A robot's face is a circuit board with LEDs, held upright inside a hollow head. The bracket joins it to the top of the neck, a flat plastic seat with two M4 threads, 22 mm to each side of the neck's axis, and a 20 mm cable channel between them. With that seat and axis as zero, the board's M3 spacers end on an upright plane 66.4 mm ahead, 24 mm to each side and 18 and 166 mm up. A cable comes up the channel and plugs into the back of the board at 86 mm. The board weighs about 0.1 kg; pushing the plug home takes some 30 N. Indoors and dry. Yearly number: 200.

A level seat and an upright board call for an angle. One strip of 2 mm aluminium 5052-H32, laser cut and bent once, gives it. This alloy bends without cracking and needs no paint inside the head.

Pushing in the plug is the hardest load: 30 N × 86 mm = 2.6 N m, which the foot carries back to its screws. There only 27 mm of its width remain between the holes, and that makes 2,580 / 18 = 143 MPa, about three quarters of the yield.

The 66 mm width leaves 7 mm outside the spacers' holes, and the upright part ends 7 mm above the top pair. The foot runs 22 mm past the neck's axis, so the seat supports it on both sides of its screws.

Two 30 mm holes let the cable through: one over the channel, with room for its plug, and one behind the board's socket. The cable therefore stays on the centre line.

CAD program (build123d, mm):

```python
"""Face bracket."""

from build123d import *

CLEAR = {3: 3.4, 4: 4.5, 5: 5.5, 6: 6.6, 8: 9, 10: 11}  # clearance holes


def corners(x, y):
    return [(x, y), (-x, y), (-x, -y), (x, -y)]


SOCKET_TOP = 1257
SOCKET_SCREW_X = 22
FACE_Y = -76
FACE_Z = 1349
FACE_HOLES = corners(24, 74)
FACE_PLUG = (0, -6)
BOARD_T, STANDOFF = 1.6, 8
FACE_BRACKET_W, FACE_BRACKET_BACK, FACE_BRACKET_TOP = 66, 22, 1432
THIN = 2
WAY = 30


def rod(d, start, way, length):
    return Solid.make_cylinder(d / 2, length, Plane(start, z_dir=way))


def bores(holes):
    """The solids of holes given as (diameter, start, way, depth)."""
    return [rod(*hole) for hole in holes]


def bent(points, thickness, width, plane):
    """A strip bent along the points of its outer face, with an inside radius of one thickness; the metal lies to their left."""
    with BuildPart() as strip:
        with BuildSketch(plane):
            with BuildLine():
                FilletPolyline(*points, radius=2 * thickness)
                ways = [(Vector(b) - Vector(a)).normalized() for a, b in zip(points, points[1:])]
                left = [Vector(-w.Y, w.X) * thickness for w in ways]
                inner = [Vector(p) + shift for p, shift in zip(points, [left[0], *(a + b for a, b in zip(left, left[1:])), left[-1]])]
                FilletPolyline(*inner, radius=thickness)
                Line(points[0], inner[0])
                Line(points[-1], inner[-1])
            make_face()
        extrude(amount=width / 2, both=True)
    return strip.part


FACE_BRACKET_Y = FACE_Y + BOARD_T + STANDOFF
FACE_BRACKET_HOLES = [(CLEAR[3], (x, FACE_BRACKET_Y, FACE_Z - SOCKET_TOP + z), (0, 1, 0), THIN) for x, z in FACE_HOLES]

with BuildPart() as bracket:
    add(bent([(FACE_BRACKET_Y, FACE_BRACKET_TOP - SOCKET_TOP), (FACE_BRACKET_Y, 0), (FACE_BRACKET_BACK, 0)], THIN, FACE_BRACKET_W, Plane.YZ))
    add(bores([(WAY, (0, 0, 0), (0, 0, 1), THIN), (WAY, (FACE_PLUG[0], FACE_BRACKET_Y, FACE_Z - SOCKET_TOP + FACE_PLUG[1]), (0, 1, 0), THIN),
               *((CLEAR[4], (x, 0, 0), (0, 0, 1), THIN) for x in (SOCKET_SCREW_X, -SOCKET_SCREW_X)), *FACE_BRACKET_HOLES]), mode=Mode.SUBTRACT)

result = bracket.part
```
